- Top skin of a drone's square hub; lifts off for service. Millimetres from the centre; "x4" repeats every 90 degrees.
- Hinge blocks x4: a 10 mm pin passes up at (225, -174); the block reaches 18 beyond it in x, and from 26 below to 18 above it in y. From the pin: M4 at (-45, -15), (-45, 12), (-31, -2); fixed 4 mm dowels at (-31, -16), (-31, 11).
- Walls x4, at x = 193.5: M3 at y = -136, -78, -20, 38, 96, 164; fixed 3 mm dowels at -107, 9.
- Other M4: (±185, ±49.5); radius 99 at 30, 150, 210, 330 degrees; radius 152.8 at 45 degrees x4.
- Latches, turned 55 and 235 degrees: M4 (177, -58); M3 (209.3, -25), (209.3, 1).
- Receiver (131, -180): M3 ±12 along 36 degrees. Strobe (-183, -146): M3 ±8 along y. Leads through both centres.
- Grommet (0, 45): 16 mm hole, panel 1.2 to 1.5.
- 1.5 kN in its plane at each hinge; 1.4 kN of shear along each wall. Rain. 100 a year.

This skin works in its own plane, so it can be thin if the dowels don't crush it. At 1.21 mm, two 4 mm dowels carry 1,500 / (2 x 4 x 1.21) = 155 MPa, and a wall's two 3 mm dowels 1,400 / (2 x 3 x 1.21) = 193 MPa, both well under the yield of 7075-T6, and the bought grommet still fits. One flat laser-cut blank does it, black anodised.

The outline is a square with an ear over each hinge, reaching 18 mm past the pin to cover the block. The pin's hole is 10.6 mm: the block locates the pin, not the plate.

Sixteen dowels in eight pieces would never meet holes cut separately. They are drilled and reamed together with the blocks and walls, then opened to 3.02 and 4.02 mm here, so that the plate slides off its dowels. Screw holes have ordinary clearance, since the dowels carry the load.

The model, in build123d:

```python
"""Deck plate."""

import math
from functools import cache
from build123d import *

SKIN = 1.21
CLEAR = {2.5: 2.9, 3: 3.4, 4: 4.5, 5: 5.5}
DOWEL_FIT = 0.02  # a dowel's hole is reamed so much under its size where it is pressed in, and so much over where it slides
HUB_HALF = 200
PIVOT = (225, -174)
PIN_D = 10
TANG_R = 18
BLOCK_NEAR = -26
BLOCK_SCREWS, BLOCK_DOWELS = [(-45, -15), (-45, 12), (-31, -2)], [(-31, -16), (-31, 11)]
WALL_X = 197
WALL_T = 7
WALL_SCREWS = (-136, -78, -20, 38, 96, 164)
WALL_DOWELS = (-107, 9)
INNER_R = 99
INNER_ANGLES = (30, 150, 210, 330)
GUIDE_D = 16
GUIDE_ANGLES = (45, 135, 225, 315)
RIB_END = 185
RING_IN = 161
GUIDE_R = RING_IN - GUIDE_D / 2 - 0.2
LATCH_ANGLES = (55, 235)
LATCH_PIVOT = (177, -58)
LATCH_OPEN = 6
LATCH_HORN = (197, 3)
PORT_D = 16
DECK_PORT = (0, 45)
RECEIVER_AT = (131, -180)
RECEIVER_TURN = 36
STROBE_AT = (-183, -146)
CUT = Mode.SUBTRACT


def sin(angle):
    return math.sin(math.radians(angle))


def cos(angle):
    return math.cos(math.radians(angle))


def polar(r, angle):
    return r * cos(angle), r * sin(angle)


def swung(point, angle):
    return point[0] * cos(angle) - point[1] * sin(angle), point[0] * sin(angle) + point[1] * cos(angle)


def corners(x, y):
    return sorted({(i * x, j * y) for i in (-1, 1) for j in (-1, 1)})


def about(centre, spots):
    return [(centre[0] + x, centre[1] + y) for x, y in spots]


def fourfold(spots):
    return [swung(spot, 90 * k) for k in range(4) for spot in spots]


LATCH_STOP = LATCH_PIVOT[0] + swung((LATCH_HORN[0] - LATCH_PIVOT[0], LATCH_HORN[1] - LATCH_PIVOT[1]), -LATCH_OPEN)[0]
LATCH_SCREWS = [(LATCH_STOP + 6, -25), (LATCH_STOP + 6, 1)]
INNER_PILLARS, GUIDES = [polar(INNER_R, a) for a in INNER_ANGLES], [polar(GUIDE_R, a) for a in GUIDE_ANGLES]
RIB_SCREWS, LATCH_PILLARS = corners(RIB_END, INNER_PILLARS[0][1]), [swung(LATCH_PIVOT, a) for a in LATCH_ANGLES]
PLATE_SCREWS = {4: fourfold(about(PIVOT, BLOCK_SCREWS)) + RIB_SCREWS, 3: fourfold([(WALL_X - WALL_T / 2, y) for y in WALL_SCREWS])}
PLATE_DOWELS = {4: about(PIVOT, BLOCK_DOWELS), 3: [(WALL_X - WALL_T / 2, y) for y in WALL_DOWELS]}


def outline(points, mode=Mode.ADD):
    """A polygon in the open sketch; a third number rounds that corner."""
    ends, arcs = [], []
    for before, point, after in zip(points[-1:] + points, points, points[1:] + points[:1]):
        corner, radius = Vector(*point[:2]), point[2] if len(point) > 2 else 0
        a, b = (Vector(*before[:2]) - corner).normalized(), (Vector(*after[:2]) - corner).normalized()
        half = math.acos(a.dot(b)) / 2
        ends.append((corner + a * (radius / math.tan(half)), corner + b * (radius / math.tan(half))))
        if radius:
            arcs.append(Edge.make_three_point_arc(ends[-1][0], corner + (a + b).normalized() * (radius / math.sin(half) - radius), ends[-1][1]))
    lines = [Edge.make_line(p[1], q[0]) for p, q in zip(ends, ends[1:] + ends[:1]) if (p[1] - q[0]).length > 1e-6]
    face = Face(Wire(lines + arcs))
    add(face if face.normal_at().Z > 0 else -face, mode=mode)


def discs(spots, d, mode=CUT):
    with Locations(*spots):
        Circle(d / 2, mode=mode)


def hub_outline():
    """A square with an ear over each hinge."""
    low, high, tip = PIVOT[1] + BLOCK_NEAR, PIVOT[1] + TANG_R, PIVOT[0] + TANG_R
    ear = [(PIVOT[0] - TANG_R, low), (tip, PIVOT[1] - TANG_R, 15), (tip, high, TANG_R - 0.5), (HUB_HALF, high, 2)]
    outline([(*swung(p[:2], 90 * k), *p[2:]) for k in range(4) for p in ear])
    discs(fourfold([PIVOT]), PIN_D + 0.6)
    discs(PLATE_SCREWS[4] + INNER_PILLARS + GUIDES + LATCH_PILLARS, CLEAR[4])
    discs(PLATE_SCREWS[3], CLEAR[3])
    for d, spots in PLATE_DOWELS.items():
        discs(fourfold(spots), d + DOWEL_FIT)


RECEIVER_SCREWS = about(RECEIVER_AT, [swung((x, 0), RECEIVER_TURN) for x in (-12, 12)])


@cache
def make_deck_plate():
    with BuildPart() as piece:
        with BuildSketch():
            hub_outline()
            discs([DECK_PORT], PORT_D)
            discs([swung(s, a) for a in LATCH_ANGLES for s in LATCH_SCREWS] + RECEIVER_SCREWS + about(STROBE_AT, [(0, -8), (0, 8)]), CLEAR[3])
            discs([RECEIVER_AT, STROBE_AT], 5.5)
        extrude(amount=SKIN)
    return piece.part


result = make_deck_plate()
```
